- The upright tube on which an airliner door turns. Heights are from its lower end.
- It fits between two fixed hinge pins, 34.85 mm in diameter, whose ends are 458.5 apart. It must come out sideways.
- A sleeve, 34.93 bore and 61 long, joins each end to its pin. It must slide fully onto the tube. Crossed 6.33 bolts hold it, 9.95 and 20.15 from the tube's end, the latter along the line to the fuselage axis.
- Door bearings: 39.7 bore, 19 wide, centred at 164.5 and 341.5. Outside each is a 1 1/2-12 UNF nut with a 4 mm split pin.
- Lever hub: 39.7 bore, from 280 to 330.9, two 7.92 bolts at 292.75 and 318.15, square to the lever, which points 217.7° round from the fuselage axis.
- 150 N m from lever to sleeves; 900 N of door on the lower nut.
- Wet; 400 a year. Every gram counts.

Everything slides on from the ends, so diameters rise towards the middle: 34.85 under the sleeves, 38.1 for the nut threads, 39.62 for bearings and lever. The plain ends are 130 and 82 mm long, and either swallows a 61 mm sleeve. At 457.5 long, the tube has 0.5 mm at each end to come out.

One long upper band serves both the lever and the upper bearing. Between the bands a 36.7 waist saves weight. A 3.2 mm relief beside each band gives the threading tool somewhere to stop.

A 27 mm bore leaves 3.9 mm of wall at the ends. Torsion there is only 150,000 / 5,316 = 28 MPa, and a sleeve bolt bears at about 86 MPa. Plated 42CrMo4 is ample, and cheaper than hardened stainless.

The tube is turned with both bands in one holding, so the bearings line up. The bolt holes are reamed together with the sleeves and lever.

CAD program (FreeCAD, mm):

```python
"""Door tube, upright, with its lower end at z = 52.25: add that to the brief's heights.

The fuselage axis lies towards +X, and angles run from there, anticlockwise seen from above.
"""

import math

import FreeCAD as App
import Part
from FreeCAD import Vector

ARM_GAP = 562
BREAK = 0.4
END = dict(d=7.92, pitch=25.4 / 24, grip=50.8, thread=11.9, head=(14, 3.8), nut=(12.7, 9.1), washer=14.3, hole=7.94)
PINCH = dict(d=6.33, pitch=25.4 / 28, grip=27, thread=10.8, head=(11, 3.2), nut=(11.1, 8.3), washer=11.9, hole=6.6)
SLEEVE_BOLT = dict(PINCH, grip=41.3, thread=9.4, nut=(11.1, 5.6), hole=6.35)
LEVER_BOLT = dict(END, grip=46, thread=11.1, nut=(12.7, 6.7))
SLEEVE_Z = 52
SLEEVE_PITCH = 10.2
DOOR_D, DOOR_BORE, DOOR_GAP = 34.85, 27, 0.5  # bore and gap to the hinge pins
DOOR_Z = SLEEVE_Z + DOOR_GAP / 2
DOOR_L = ARM_GAP - 2 * DOOR_Z
BAND_D, LOWER_BAND, UPPER_BAND, WAIST_D, WAIST_RAMP = 39.62, (208, 229.7), (324.5, 402.4), 36.7, 1.3
COLLAR_D, COLLAR_L, COLLAR_R, NECK_D, NECK_L, COTTER_D, COTTER_EDGE = 38.1, 22.3, 1, 35.3, 3.2, 4, 6.4
LEVER_Z = 357.7
LEVER_ANGLE = 217.7
LEVER_PITCH = 25.4


def across(z, d, angle):
    """A cylinder of diameter d through the axis, lying along that angle."""
    outward = Vector(math.cos(math.radians(angle)), math.sin(math.radians(angle)), 0)
    return Part.makeCylinder(d / 2, 2 * BAND_D, Vector(0, 0, z) - outward * BAND_D, outward)


def sleeve_bolts(side):
    """(z, angle) of the four cross bolts about the middle of the upper (1) or lower (-1) sleeve, from the tube outward."""
    return [(side * k * SLEEVE_PITCH, angle) for k, angle in ((-2, 0), (-1, -90), (1, 0), (2, -90))]


def collar(z, way):
    """From a bearing band's end outward: relief, collar and the tube's plain end."""
    start, end = z + way * NECK_L, z + way * (NECK_L + COLLAR_L)
    return [(BAND_D, z), (NECK_D, z), (NECK_D, start), (COLLAR_D, start), (COLLAR_D, end), (DOOR_D, end)]


def collar_root(edge):
    """Whether the edge is where a collar meets the tube's plain end."""
    return (
        isinstance(edge.Curve, Part.Circle)
        and abs(edge.Curve.Radius - DOOR_D / 2) < 1e-3
        and DOOR_Z + 1 < edge.Curve.Center.z < DOOR_Z + DOOR_L - 1
    )


WAIST = [(BAND_D, LOWER_BAND[1]), (WAIST_D, LOWER_BAND[1] + WAIST_RAMP), (WAIST_D, UPPER_BAND[0] - WAIST_RAMP), (BAND_D, UPPER_BAND[0])]
DOOR_OUTSIDE = [(DOOR_D - 2 * BREAK, DOOR_Z), (DOOR_D, DOOR_Z + BREAK), *collar(LOWER_BAND[0], -1)[::-1], *WAIST, *collar(UPPER_BAND[1], 1),
                (DOOR_D, DOOR_Z + DOOR_L - BREAK), (DOOR_D - 2 * BREAK, DOOR_Z + DOOR_L)]
SLEEVE_BOLTS = [(middle + z, angle) for middle, side in ((SLEEVE_Z, -1), (ARM_GAP - SLEEVE_Z, 1)) for z, angle in sleeve_bolts(side)]
LEVER_BOLTS = [(LEVER_Z + k * LEVER_PITCH / 2, LEVER_ANGLE + 90) for k in (-1, 1)]
COTTER_Z = NECK_L + COLLAR_L - COTTER_EDGE
DOOR_HOLES = [*[(z, SLEEVE_BOLT["hole"], angle) for z, angle in SLEEVE_BOLTS if DOOR_Z < z < DOOR_Z + DOOR_L], *[(z, LEVER_BOLT["hole"], angle) for z, angle in LEVER_BOLTS],
              (LOWER_BAND[0] - COTTER_Z, COTTER_D, 0), (UPPER_BAND[1] + COTTER_Z, COTTER_D, 0)]
corners = DOOR_OUTSIDE + [(DOOR_BORE, DOOR_Z + DOOR_L), (DOOR_BORE, DOOR_Z)]

profile = Part.makePolygon([Vector(d / 2, 0, z) for d, z in corners + corners[:1]])
tube = Part.Face(profile).revolve(Vector(0, 0, 0), Vector(0, 0, 1), 360)
tube = tube.makeFillet(COLLAR_R, [edge for edge in tube.Edges if collar_root(edge)])

for z, d, angle in DOOR_HOLES:
    tube = tube.cut(across(z, d, angle))

result = tube
Part.show(result)
```
